Two ornamental bands go round a wooden scabbard and help to hold its glued halves together. They should look like old brass. One of them also takes a 3 mm hanging cord; make both alike. That is twelve a year.

The wood is 40 wide and 20 thick, with fully round edges, and has the same section all along. Each band is pushed on from the far end, over up to 580 mm of wood, to its place at 272 or 478 from the mouth. The fist's surface comes within about 10 mm of the first band, so keep each to 45 mm in length. The cord comes from the narrow edge and hangs under its own weight only. Visitors stand 2 m away. Indoors.

Cast brass would be heavy at the end of a moving arm and would need a pattern for twelve pieces. The band is sintered in PA12 and painted as brass, which is enough at 2 m.

It is a sleeve 40 mm long. Inside it has 0.1 mm all round over the wood, for glue; the wood is sanded where it sits tight. The wall is 1.4 mm. A bead 4 mm wide and 1 mm high at each end gives it the look of a casting and stiffens the thin rim while it is pushed along the scabbard.

A slot-shaped window, 20 × 12 mm, pierces both faces and lets the dark wood show as ornament.

The cord's lug is a 4 mm thick eye on the narrow edge, 14 mm across with a 6 mm hole, so a 3 mm cord threads easily. It grows out of the sleeve in one piece.

The model, in FreeCAD:

```python
"""Scabbard band. x = 0 is its end toward the scabbard's mouth, which sits 272 or 478 from the mouth; the wood's middle is y = z = 0."""

import FreeCAD as App
import Part
from FreeCAD import Vector

GLUE_GAP = 0.1
SCABBARD_W = 40
SCABBARD_T = 20
FITTING_WALL = 1.5
BAND_L = 40
LUG_Y = -SCABBARD_W / 2 - 5
FRET = (20, 12)


def slot(width, height):
    """A round-ended face in XY, centred on the origin, long along x."""
    r = height / 2
    c = width / 2 - r
    edges = [
        Part.LineSegment(Vector(-c, -r, 0), Vector(c, -r, 0)).toShape(),
        Part.Arc(Vector(c, -r, 0), Vector(c + r, 0, 0), Vector(c, r, 0)).toShape(),
        Part.LineSegment(Vector(c, r, 0), Vector(-c, r, 0)).toShape(),
        Part.Arc(Vector(-c, r, 0), Vector(-c - r, 0, 0), Vector(-c, -r, 0)).toShape(),
    ]
    return Part.Face(Part.Wire(edges))


def sheath(more, x0, x1):
    """The scabbard's outside, grown by more."""
    profile = slot(SCABBARD_W + 2 * more, SCABBARD_T + 2 * more)
    # x to y, y to z
    profile.Placement = App.Placement(Vector(x0, 0, 0), App.Rotation(Vector(1, 1, 1), 120))
    return profile.extrude(Vector(x1 - x0, 0, 0))


def fitting(length, lug=None):
    """A sleeve with a bead at each end, a pierced window in each face, and a lug for the cord. The wood is sanded to fit it."""
    solid = sheath(FITTING_WALL, 0, length)
    beads = [sheath(FITTING_WALL + 1, x, x + 4) for x in (0, length - 4)]
    solid = solid.multiFuse(beads).removeSplitter()
    window = slot(*FRET).translated(Vector(length / 2, 0, -SCABBARD_T))
    solid = solid.cut(window.extrude(Vector(0, 0, 2 * SCABBARD_T)))
    if lug:
        base = Vector(lug, LUG_Y, -2)
        solid = solid.fuse(Part.makeCylinder(7, 4, base))
        solid = solid.cut(Part.makeCylinder(3, 4, base))
    return solid


band = fitting(BAND_L, 12)
band = band.cut(sheath(GLUE_GAP, 0, BAND_L))

result = band.removeSplitter()
Part.show(result)
```
